Main body of the left wing of a 2.5 kg twin-motor model aeroplane. In mm: x outboard from the centre line, y aft from the nose tip, z up from the belly.
- At least 11 dm², aileron included, outboard of x 56, where a root rib closes it; tip at x 600.
- Lift: 54 N in a 5 g pull-up.
- Spar sleeves: 14 across at y 292, z 87, to x 480; 10 across at y 385, z 85, to x 240.
- A glued cover closes the underside up to z 80.
- Aileron: x 254 to 556, hinge from y 416 to 374, ±20 degrees. Its servo, 23 x 12 x 22, lies on the cover; the arm works above the wing at x 402.
- Motor fairing: saddles 50 wide at x 215, above and below.
- Flap: 3.6 thick, under x 77 to 244.
- Cables run from a connector in the root rib, 36 x 12 at y 347, z 86.5, to a light strip, 4 x 2 x 95, let in round the tip's edge at z 83.
- Speed controller: 14 x 28 x 5, under z 80 at x 215, y 241 to 269.
- The maker's foam, EPP, weighs 35 g a litre and fills nothing under 3 mm.
- 6,000 yearly.

Moulded foam gives the aerofoil and all the seats inside it in one shot. A solid panel of this size, with aileron and flap, would be about 2.6 litres, or 0.09 kg: 7% of the aeroplane for the pair. Sleeves and cables need a way in from below in any case, so I open the underside at z 80, and save some of that weight with cored pockets that leave 5 mm of upper skin.

The chord tapers from 288 at the root to 178 near the tip, which gives about 12 dm² with the aileron. The trailing edge is 3 thick, the least that fills.

The sleeves carry the bending. They lie in channels open from below, 0.1 to 0.2 clear, to be glued in. Over the main sleeve's outer end 3.8 of foam remains. Cable channels, the servo's pocket and one for a later flap servo open the same way, so sleeves and cables are laid in before the cover goes on.

The servo's arm comes out through a slot in the top. Ahead of the aileron the foam ends in a sloping face that leaves room for the downward throw. The saddles' seats are let in 1.2 deep, and the flap lies in a flat recess.

The two 8.4 holes for the fairing's screws, at x 199.5 and 230.5, y 279, would by themselves leave only 1.5 of foam beside the main sleeve's channel, half of what fills. So a slot 8 wide opens each hole into the channel, up to z 91. Above that the channel's round top draws away, and 3.2 or more of foam stands between them.

CAD program (FreeCAD, mm):

```python
"""Left wing."""

import math
import FreeCAD as App
import Part
from FreeCAD import Vector

DRAFT = 1
FOAM_DRAFT = 2
GAP = 0.2  # glue line, and play between mouldings
EDGE = 3  # trailing edges: the thinnest foam that fills
SKIN = 1.2  # how deep plastic saddles are let into the foam
POD = [
    (0, 39, 75, 56, 38, 32, 37, 27, 0.42),
    (8, 49, 86, 58, 45, 22, 40, 13, 0.58),
    (45, 57, 100, 64, 52, 17, 43, 6, 0.24),
    (85, 62, 112, 72, 54, 14, 44, 4, 0),
    (130, 65, 124, 76, 56, 12, 46, 3, 0),
    (180, 67, 133, 80, 57, 11, 47, 2, 0),
    (230, 68, 139, 83, 58, 10, 47, 1, 0),
    (280, 68, 141, 83, 57, 11, 46, 2, 0),
    (330, 67, 140, 82, 55, 14, 44, 5, 0),
    (380, 63, 136, 81, 50, 18, 40, 10, 0),
    (430, 57, 129, 78, 43, 23, 33, 15, 0),
    (480, 48, 120, 76, 34, 31, 25, 24, 0),
    (525, 36, 108, 76, 24, 44, 16, 38, 0),
    (562, 20, 93, 76, 14, 62, 9, 58, 0),
]
WING_WALL = 5
HALF_SPAN, TIP_X, ROOT_LE, ROOT_TE = 600, 576, 217, 517  # the edges' stations on the centre line
LE_SWEEP, TE_SWEEP, INCIDENCE, CHORD_Z = 4.1, 8, 1.1, 84
WING_TOP = [(0.0125, 0.019), (0.04, 0.035), (0.1, 0.056), (0.2, 0.075), (0.32, 0.082), (0.5, 0.076), (0.7, 0.053), (0.85, 0.029), (1, 0)]
WING_BOTTOM = [(0.0125, 0.015), (0.04, 0.026), (0.1, 0.037), (0.2, 0.043), (0.32, 0.042), (0.5, 0.034), (0.7, 0.02), (0.85, 0.009), (1, 0)]
WING_TIP = [(582, 260, 421, 166), (588, 263, 403, 143), (593, 268, 384, 110), (597, 279, 362, 70), (HALF_SPAN, 302, 334, 18)]  # x, edges, depth
SOCKET_X, SOCKET_END, RIB = 52, 416, 2  # floor and rear end of the wing's socket in the pod
ROOT_X = SOCKET_X + 2 * RIB + GAP
SPARS = [(292, 87, 12, 600), (385, 85, 8, 480)]  # station, height, diameter, length
SLEEVE_START = ROOT_X - RIB
SLEEVE_L = (426, 186)
SPAR_PLAY = 0.5
PLUG_Y = 347
PLUG_Z = 86.5
COVER_Z, DUCT_Y, LIGHT_X, LIGHT_Y = 80, 308, 556, 283
POCKETS = [(62, 185, 240, 280), (245, 300, 240, 280), (306, 548, 240, 280), (186, 244, 319, 375), (420, 568, 317, 380)]  # in wing and cover alike
WING_POCKETS = [(250, 333, 319, 410), (62, 190, 395, 430)]
TIP_PANEL = [(579, 346), (590, 342), (588, 368), (579, 370)]
AILERON_X, AILERON_HINGE, AILERON_Z, SURFACE_GAP = (254, 556), 452, 90.5, 3  # the hinge line's station on the centre line
FLAP_X = (77, 244)
FLAP_HINGE = 450
FLAP_CHORD = 52
FLAP_T = 3.8
TAPE_W = 9
FLAP_TAPE_W = 20
TAPE_SEAT = 0.4
LIGHT_Z = 83
LIGHT_LINE = [(545, 255.7), (584, 258.5, 14), (597.5, 270, 20), (600.3, 300, 60), (600.3, 321)]
MOTOR_X = 215
SADDLE = [(25, 222), (25, 256, 20), (22, 280, 20), (15, 300, 3)]
SADDLE_SCREWS = [(MOTOR_X + side * 15.5, 279) for side in (1, -1)]
HORN_X = 405
SERVO_LEAD = 66
ROD_STEP = 2.8
SERVO_L = 23
SERVO_W = 12
SERVO_SHAFT = 6
SERVO_LUG = 16
SERVO_ARM = 29.5
WING_SERVO_Z = COVER_Z + SERVO_W / 2
LEAD_SOCKET = (10, 4, 16)


def tan(degrees):
    return math.tan(math.radians(degrees))


def spot(axis, u, v, w):
    """The point w along the axis; u and v are the other two coordinates in their order."""
    return Vector(*{"x": (w, u, v), "y": (u, w, v), "z": (u, v, w)}[axis])


def rect(u0, u1, v0, v1):
    return [(u0, v0), (u1, v0), (u1, v1), (u0, v1)]


def both(half, middle=0):
    """A symmetric outline from its one side."""
    return [(middle + p[0], *p[1:]) for p in half] + [(middle - p[0], *p[1:]) for p in reversed(half) if p[0]]


def contour(axis, corners, at, r=0, inset=0):
    """A closed outline across the axis. Corners are rounded by r, or by their own third value."""
    flat = [Vector(p[0], p[1], 0) for p in corners]
    sense = math.copysign(1, sum(a.cross(b).z for a, b in zip(flat, flat[1:] + flat[:1])))
    bends = []
    for k, corner in enumerate(flat):
        a = (corner - flat[k - 1]).normalize()
        b = (flat[(k + 1) % len(flat)] - corner).normalize()
        turn = math.atan2(a.cross(b).z, a.dot(b))
        way = math.copysign(1, turn)
        left = Vector(-a.y - b.y, a.x + b.x, 0).normalize() * (1 / math.cos(turn / 2))
        p = corner + left * (sense * inset)
        radius = corners[k][2] if len(corners[k]) > 2 else r
        if radius:
            radius = max(radius - inset * sense * way, 0.2)
            centre = p + left * (radius * way)
            points = [centre - Vector(-d.y, d.x, 0) * (radius * way) for d in (a, (a + b).normalize(), b)]
            start, middle, end = [spot(axis, q.x, q.y, at) for q in points]
            bends.append((start, [Part.Arc(start, middle, end).toShape()], end))
        else:
            point = spot(axis, p.x, p.y, at)
            bends.append((point, [], point))
    edges = []
    for (_, arc, end), (start, *_) in zip(bends, bends[1:] + bends[:1]):
        edges += [*arc, Part.LineSegment(end, start).toShape()]
    return Part.Wire(edges)


def prism(axis, corners, start, end, draft=DRAFT, r=0, grow=0):
    """An outline extruded from start to end, narrowing by the draft as it goes."""
    foot = contour(axis, corners, start, r, -grow)
    if not draft:
        return Part.Face(foot).extrude(spot(axis, 0, 0, end - start))
    return Part.makeLoft([foot, contour(axis, corners, end, r, abs(end - start) * tan(draft) - grow)], True, True)


def post(axis, centre, d, start, end, draft=0):
    """A round pin or hole of diameter d at start, narrowing by the draft."""
    foot, way, length = spot(axis, *centre, start), spot(axis, 0, 0, end - start), abs(end - start)
    if draft:
        return Part.makeCone(d / 2, d / 2 - length * tan(draft), length, foot, way)
    return Part.makeCylinder(d / 2, length, foot, way)


def cut(part, *tools):
    """Takes each solid from the part."""
    for tool in tools:
        part = part.cut(tool)
    return part


def splined(tool):
    """The same solid with spline faces, whose small corners meet a long loft cleanly."""
    return tool.toNurbs()


def between(table, at, column=1):
    """A table's value, read between its rows."""
    a, b = next(((a, b) for a, b in zip(table, table[1:]) if at <= b[0]), table[-2:])
    return a[column] + (b[column] - a[column]) * (at - a[0]) / (b[0] - a[0])


def aerofoil(place, le, te, depth, top, bottom, grow):
    """A section with a blunt trailing edge, grown outward; place(station, ordinate) sets it in space."""
    side = lambda table, way: [Vector(le + s * (te - le), way * (t * depth + EDGE / 2 * s ** 0.8), 0) for s, t in table]
    line = side(top, 1)[::-1] + [Vector(le, 0, 0)] + side(bottom, -1)
    ways = [(line[min(k + 1, len(line) - 1)] - line[max(k - 1, 0)]).normalize() for k in range(len(line))]
    points = [place(p.x + w.y * grow, p.y - w.x * grow) for p, w in zip(line, ways)]
    steps = [-s ** 0.6 for s, _ in top[::-1]] + [0.0] + [s ** 0.6 for s, _ in bottom]
    curve = Part.BSplineCurve()
    curve.interpolate(Points=points, Parameters=steps)
    return Part.Wire([curve.toShape(), Part.LineSegment(points[-1], points[0]).toShape()])


def wing_le(x):
    return ROOT_LE + x * tan(LE_SWEEP)


def wing_te(x):
    return ROOT_TE - x * tan(TE_SWEEP)


def chord_z(y):
    return CHORD_Z - (y - ROOT_LE) * tan(INCIDENCE)


def wing_bottom(x, y):
    chord = wing_te(x) - wing_le(x)
    s = (y - wing_le(x)) / chord
    return chord_z(y) - between(WING_BOTTOM, s) * chord - EDGE / 2 * s ** 0.8


def wing_section(x, le=None, te=None, depth=None, grow=0):
    le, te = le or wing_le(x), te or wing_te(x)
    return aerofoil(lambda y, up: Vector(x, y, chord_z(y) + up), le, te, depth or te - le, WING_TOP, WING_BOTTOM, grow)


def wing_skin(grow=0, start=30, end=TIP_X):
    return Part.makeLoft([wing_section(x, grow=grow) for x in (start, end)], True, True)


def wing_tip():
    return Part.makeLoft([wing_section(TIP_X), *(wing_section(*row) for row in WING_TIP)], True, False, False, 8)


def aileron_y(x):
    return AILERON_HINGE - x * tan(TE_SWEEP)


def flap_y(x):
    return FLAP_HINGE - x * tan(TE_SWEEP)


def along_hinge(profile, x0, x1, station, z):
    """A side profile, given from the hinge line, swept along it."""
    return Part.makeLoft([contour("x", [(station(x) + dy, z + dz) for dy, dz in profile], x) for x in (x0, x1)], True, True)


VEE = [(7.5, -21), (0.4, -1)]  # one face of the vee under a hinge


def behind_hinge(way):
    """All behind one face of a hinge: a flat groove for the tape above, a vee below. way: -1 the fixed face, 1 the moving one."""
    face = [*VEE, (VEE[1][0], 0), (TAPE_W / 2 + 0.4, 0), (TAPE_W / 2 + 3, 9)]
    return [(way * dy, dz) for dy, dz in face] + [(110, 9), (110, -21)]


def root_trim():
    """All inboard of the wing's root, which follows the pod behind the socket."""
    flank = [(between(POD, y) + 1, y) for y in (SOCKET_END, 430, 455, 480, 525)]
    return prism("z", [(0, 200), (ROOT_X, 200), (ROOT_X, SOCKET_END), *flank, (0, 525)], 50, 120, 0)


def cover_plan(r=3):
    front, rear = lambda x: wing_le(x) + 22, lambda x: aileron_y(x) - 14
    return [(40, front(40)), (573, front(573), r), (573, rear(573), r), (40, rear(40))]


def saddle_plan():
    return both(SADDLE, MOTOR_X)


def flap_plan():
    x0, x1 = FLAP_X
    return [(x0, flap_y(x0)), (x1, flap_y(x1)), (x1, flap_y(x1) + FLAP_CHORD), (x0, flap_y(x0) + FLAP_CHORD)]


def flap_plane(lift=0):
    """The plane of the flap's flat back, which lies on the floor of its recess."""
    x0, x1 = FLAP_X
    corner = lambda x, dy: Vector(x, flap_y(x) + dy, wing_bottom(x, flap_y(x) + dy) + FLAP_T + lift)
    a, b, c = corner(x0, 0), corner(x1, 0), corner(x0, FLAP_CHORD)
    return App.Placement(a, App.Rotation(b - a, c - a, (b - a).cross(c - a), "XYZ"))


def under(plane):
    return Part.makeBox(400, 200, 30, Vector(-100, -60, -30)).transformed(plane.toMatrix())


def flap_tape_seat():
    """The flap hinges on its lower face, on a tape that is let in flush across the slit."""
    x0, x1, half = FLAP_X[0] + 1.5, FLAP_X[1] - 1.5, FLAP_TAPE_W / 2 + 0.4
    plan = [(x0, flap_y(x0) - half), (x1, flap_y(x1) - half), (x1, flap_y(x1) + half), (x0, flap_y(x0) + half)]
    return prism("z", plan, 90, 60, 0).common(under(flap_plane(TAPE_SEAT - FLAP_T)))


def wing_servo_place():
    """The left aileron servo lies on the cover, its shaft pointing outboard."""
    x = HORN_X - ROD_STEP - SERVO_ARM
    return Vector(x, aileron_y(HORN_X) - SERVO_LEAD, WING_SERVO_Z)


def servo_pocket(x, y):
    """Room for a servo lying flat, its foot at x and its shaft at station y."""
    y0, y1, lug = y - SERVO_SHAFT - 0.6, y - SERVO_SHAFT + SERVO_L + 0.6, x + SERVO_LUG
    plan = [(x - 4, y0), (lug - 0.7, y0), (lug - 0.7, y0 - 5), (lug + 2.7, y0 - 5), (lug + 2.7, y0), (x + 35, y0), (x + 35, y1), (lug + 2.7, y1), (lug + 2.7, y1 + 5), (lug - 0.7, y1 + 5), (lug - 0.7, y1), (x - 4, y1)]
    return prism("z", plan, COVER_Z - 1, COVER_Z + SERVO_W + GAP, DRAFT)


def sleeve_channel(spar, length):
    y, z, d, _ = spar
    r = d / 2 + 1.1
    return prism("x", [(y - r - 0.3, COVER_Z - 2), (y + r + 0.3, COVER_Z - 2), (y + r, z + r, r - 0.1), (y - r, z + r, r - 0.1)], 40, SLEEVE_START + length + SPAR_PLAY, 0)


def pockets(plans, lift):
    """Rooms between the cover's level and the skin, which is moved in by a wall."""
    start, end = (COVER_Z - 1, 110) if lift < 0 else (COVER_Z + 1, 60)
    inside = wing_skin().translated(Vector(0, 0, lift)).common(prism("z", cover_plan(0), start, end, FOAM_DRAFT, grow=-5))
    return [inside.common(prism("z", rect(*plan), start, end, FOAM_DRAFT)) for plan in plans]


SERVO_LEAD_Y = aileron_y(HORN_X) - SERVO_LEAD - 3
SERVO_LEAD_Z = 85


def wing_hollows():
    """The pockets and cable channels that the underside cover hides."""
    servo, low = wing_servo_place(), COVER_Z - 1
    duct = [(70, 330), (96, DUCT_Y - 5), (LIGHT_X - 3, DUCT_Y - 2.5), (LIGHT_X - 3, LIGHT_Y), (LIGHT_X + 3, LIGHT_Y), (LIGHT_X + 3, DUCT_Y + 3), (331, DUCT_Y + 4), (331, servo.y), (312, servo.y), (312, DUCT_Y + 5), (106, DUCT_Y + 7), (78, 352)]
    return [
        *map(sleeve_channel, SPARS, SLEEVE_L),
        prism("z", rect(40, 86, PLUG_Y - 27, PLUG_Y + 27), low, PLUG_Z + 7.5, FOAM_DRAFT, 3),
        prism("z", duct, low, COVER_Z + 9, FOAM_DRAFT),
        servo_pocket(servo.x, servo.y),
        servo_pocket(140, 340),  # room for a flap servo
        prism("z", rect(325, servo.x, SERVO_LEAD_Y - 8, SERVO_LEAD_Y + 9), low, SERVO_LEAD_Z + LEAD_SOCKET[1] / 2, FOAM_DRAFT),
        prism("z", rect(137, 143, DUCT_Y, 338), low, COVER_Z + 6, FOAM_DRAFT),  # ways for the leads of the flap servo and of the pocket behind the rear sleeve
        prism("z", rect(74, 82, PLUG_Y + 20, 400), low, PLUG_Z + 7, FOAM_DRAFT),
        *pockets(POCKETS + WING_POCKETS, -WING_WALL),
    ]


def arm_slot():
    y = wing_servo_place().y
    return prism("z", rect(HORN_X - 8, HORN_X + 3, y - 15, y + 13), 104, COVER_Z + 9, FOAM_DRAFT, 4)


def light_band(inner, outer):
    """The strip along the tip's edge between two offsets of the light's line."""
    plan = LIGHT_LINE + [(560, 321), (545, 300)]
    ring = prism("z", plan, 60, 100, 0, grow=outer).cut(prism("z", plan, 55, 105, 0, grow=inner))
    return ring.common(prism("z", [(LIGHT_LINE[0][0] + 2.5, 240), (620, 240), (620, 318), (580, 318), (LIGHT_LINE[0][0] + 2.5, 280)], 50, 110, 0))


def make_left_wing():
    wing = wing_skin().fuse(wing_tip())
    wing = cut(wing, root_trim(), along_hinge(behind_hinge(-1), AILERON_X[0] - SURFACE_GAP / 2, AILERON_X[1] + SURFACE_GAP / 2, aileron_y, AILERON_Z))
    wing = cut(wing, prism("z", saddle_plan(), 60, 110, 0, grow=GAP).cut(wing_skin(-SKIN, MOTOR_X - 40, MOTOR_X + 40)))
    cover = prism("z", cover_plan(), COVER_Z, 60, -FOAM_DRAFT)
    cover = cover.fuse(prism("z", rect(MOTOR_X - 13, MOTOR_X + 13, 225, 270), COVER_Z, 60, -FOAM_DRAFT)).removeSplitter()
    wing = cut(wing, splined(cover))
    wing = cut(wing, prism("z", flap_plan(), 90, 60, 0, grow=1).common(under(flap_plane())), flap_tape_seat())
    wing = cut(wing, splined(prism("z", TIP_PANEL, 81, 60, -FOAM_DRAFT)).cut(wing_tip().translated(Vector(0, 0, 0.6))))
    wing = cut(wing, *wing_hollows(), splined(arm_slot()), light_band(-2, 4))
    wing = cut(wing, *(splined(post("z", at, 8.4, COVER_Z - 1, 106, FOAM_DRAFT)) for at in SADDLE_SCREWS))
    wing = cut(wing, *(prism("z", rect(x - 4, x + 4, y, SPARS[0][0]), COVER_Z - 1, 91, FOAM_DRAFT) for x, y in SADDLE_SCREWS))  # opens them into the main sleeve's channel, where the foam between would be too thin to fill
    wing = cut(wing, post("y", (LIGHT_X, LIGHT_Z), 3.2, wing_le(LIGHT_X), LIGHT_Y + 1))
    y = wing_servo_place().y
    wing = cut(wing, splined(Part.makeCone(5.5, 2, 48, Vector(HORN_X, y + 6, 100.5), Vector(0, 1, -0.03))))  # trough under the pushrod
    return wing.removeSplitter()


result = make_left_wing()
Part.show(result)
```
